- Joins a robotic mower's floating shell to a ball-headed post. One sits at each of four posts.
- Datum: the ball's centre, z up, mm.
- Ball 11 across, on a neck about 8 across that points down.
- It sits in a cup of the shell: bore 16, from z = -6 up to a ledge at 7.8, where the bore narrows to 14.4.
- The ball must turn without gripping, so that springs can centre the shell. The neck swings up to about 25° in a bump.
- If the 8.5 kg mower is lifted by one side of its shell, two joints share 83 N: 42 N each, pulling the ball downward.
- The shell is pressed on and pulled off by hand for service.
- Outdoors; 80,000 a year.

The joint must snap, hold 42 N and still turn freely. Rubber can do all three if its shape allows for what the cup does to it. EPDM also stands the weather.

The outside is 16.8, so the 16 bore squeezes it and is meant to hold it without glue. The cup is open downward, so only friction keeps the socket from sliding out with the ball: this grip, too, is to be tested against the 42 N, with the cup wet. Rubber keeps its volume, so the seat closes as well: moulded 12.6 across, it ends near 11.5 round the 11 ball, which leaves running play. A seat moulded to the ball's own size would clamp it.

Below the ball the throat is 9.4 as moulded and closes further in the cup. This lip keeps the ball in; its holding force is to be tested against the 42 N. The mouth flares to 12.4 to guide the ball in and give the neck room. The closed throat is about as wide as the neck, so the neck leans on the lip as it swings. The lip yields; how freely the springs still centre the shell is to be tested.

The top tapers to 14.4 to enter the cup, and a 4 mm hole lets air out. The part strips off the mould's ball-shaped core.

The model, in CadQuery:

```python
"""Post socket."""

import cadquery as cq

POST_BALL = 11
SOCKET_D, SOCKET_Z, SOCKET_GRIP, SOCKET_BARB = 16, (-6, 7.8), 0.4, 0.8
SOCKET_SEAT, SOCKET_LIP_Z = (12.6, 10.8), -4  # the seat as moulded, across and high: the shell's cup closes it round the ball with a running play

(z0, z1), r, throat = SOCKET_Z, SOCKET_D / 2 + SOCKET_GRIP, POST_BALL / 2 - SOCKET_BARB
seat = (
    cq.Workplane("XZ")
    .moveTo(0, -SOCKET_SEAT[1] / 2)
    .ellipseArc(SOCKET_SEAT[0] / 2, SOCKET_SEAT[1] / 2, 270, 360)
    .ellipseArc(SOCKET_SEAT[0] / 2, SOCKET_SEAT[1] / 2, 0, 90)
    .close()
    .revolve(360, (0, 0, 0), (0, 1, 0))
)
socket = (
    cq.Workplane("XZ")
    .polyline([(6.2, z0), (r, z0), (r, z1 - 3), (SOCKET_D / 2 - 0.8, z1), (2, z1), (2, 0), (throat, -1), (throat, SOCKET_LIP_Z)])
    .close()
    .revolve(360, (0, 0, 0), (0, 1, 0))
    .cut(seat)
)

result = socket
```
